The steered front of a 420 kg warehouse vehicle rolls on two wheels side by side, and one fixed axle carries both. The axle sits in a sleeve of 20 mm bore, 99 mm long, where an M6 set screw at mid-length holds it. Measured from the middle, each wheel has two 6004 bearings (20 x 42 x 12 mm), at 49.5 to 61.5 mm and at 84.5 to 96.5 mm. The bearings must be kept on with 0.25 mm of end play a side, and the wheels must come off for service. A hard stop puts 2.6 kN on this front, possibly all on one wheel, with up to 1.56 kN sideways at the floor, 80 mm below the axle. Yearly need: 300.

I make it one plain bar, 19.98 mm across, that slides through sleeve and bearings alike. There are no shoulders, so it can be pushed in from either side.

Worst case, 2.6 kN acts at 73 mm from the middle, 23.5 mm beyond the sleeve's end, and the side force 80 mm below adds to it. That is 61 + 125 = 186 Nm, or about 240 MPa in a 20 mm section. C45 yields only above 300 MPa.

Circlips for a 20 mm shaft keep the wheels on. Their 1.3 mm grooves, 19 mm across, start 96.65 mm from the middle. That is the last bearing's face plus 0.15 mm. The rings are only 1.2 mm thick, and a wheel that pushes outwards shifts its ring 0.1 mm to the groove's far wall, which brings the play to 0.25 mm. Grooves that start the full 0.25 mm beyond the bearing would give 0.35 mm, 0.1 mm too much. Outside each groove 3.3 mm of full diameter backs the ring, which makes the axle 202.5 mm long.

It is turned against the tailstock because it is ten times longer than thick, then zinc plated.

The part in build123d (millimetres):

```python
"""Front axle."""

import math
from build123d import *

FRONT_BEARING_Y = (49.5, 84.5)
AXLE_D = 19.98
WHEEL_PLAY = 0.25
BEARINGS = {"1205": (25, 33, 52, 15), "6002": (15, 20.4, 32, 9), "6004": (20, 27, 42, 12), "6005": (25, 32, 47, 12), "6204": (20, 28.6, 47, 14), "6206": (30, 40, 62, 16), "6901": (12, 15.8, 24, 6)}


def route(points, closed=False):
    """Lines and arcs through corners (x, y) or (x, y, radius)."""
    edges, ends, count = [], [], len(points)
    for k, point in enumerate(points):
        corner, radius = Vector(point[:2]), point[2] if len(point) > 2 else 0
        if not radius or not closed and k in (0, count - 1):
            ends.append((corner, corner, None))
            continue
        u, v = ((Vector(points[n % count][:2]) - corner).normalized() for n in (k - 1, k + 1))
        half = math.acos(u.dot(v)) / 2
        first, last = corner + u * (radius / math.tan(half)), corner + v * (radius / math.tan(half))
        ends.append((first, last, Edge.make_three_point_arc(first, corner + (u + v).normalized() * (radius / math.sin(half) - radius), last)))
    for (_, last, arc), (first, _, _) in zip(ends, ends[1:] + ends[:closed]):
        edges += [arc] * bool(arc) + ([Edge.make_line(last, first)] if (first - last).length > 1e-5 else [])
    return Wire(edges)


def outline(points):
    area = sum(a[0] * b[1] - b[0] * a[1] for a, b in zip(points, points[1:] + points[:1]))
    return Face(route(points if area > 0 else points[::-1], closed=True))


def turned(outside, inside=(), start=0, edge=0.5):
    """The half section of a round piece from steps (diameter, length) or cones (diameter, length, end diameter), with its edges chamfered. Grooves stay sharp."""
    def chain(steps):
        z, points = start, []
        for d, length, *end in steps:
            points += [(d / 2, z), ((end or [d])[0] / 2, z + length)]
            z += length
        return [p for p, before in zip(points, [None] + points) if p != before]

    outer = chain(outside)
    corners = [Vector(p) for p in outer + (chain(inside)[::-1] if inside else [(0, outer[-1][1]), (0, start)])]
    points = []
    for before, corner, after in zip(corners[-1:] + corners, corners, corners[1:] + corners[:1]):
        u, v = corner - before, after - corner
        if corner.X > 0 and u.normalized().cross(v.normalized()).Z > 0.99 and min(u.length, v.length) > 2 * edge:
            points += [corner - u.normalized() * edge, corner + v.normalized() * edge]
        else:
            points.append(corner)
    return Plane.XZ * outline([(p.X, p.Y) for p in points])


half = FRONT_BEARING_Y[1] + BEARINGS["6004"][3] + WHEEL_PLAY - 0.1  # the wheel pushes its ring 0.1 mm out, to the groove's far wall
with BuildPart() as axle:  # grooves for DIN 471 circlips 20 x 1.2
    revolve(turned([(AXLE_D, 3.3), (19, 1.3), (AXLE_D, 2 * half), (19, 1.3), (AXLE_D, 3.3)], start=-half - 4.6), Axis.Z)

result = axle.part
```
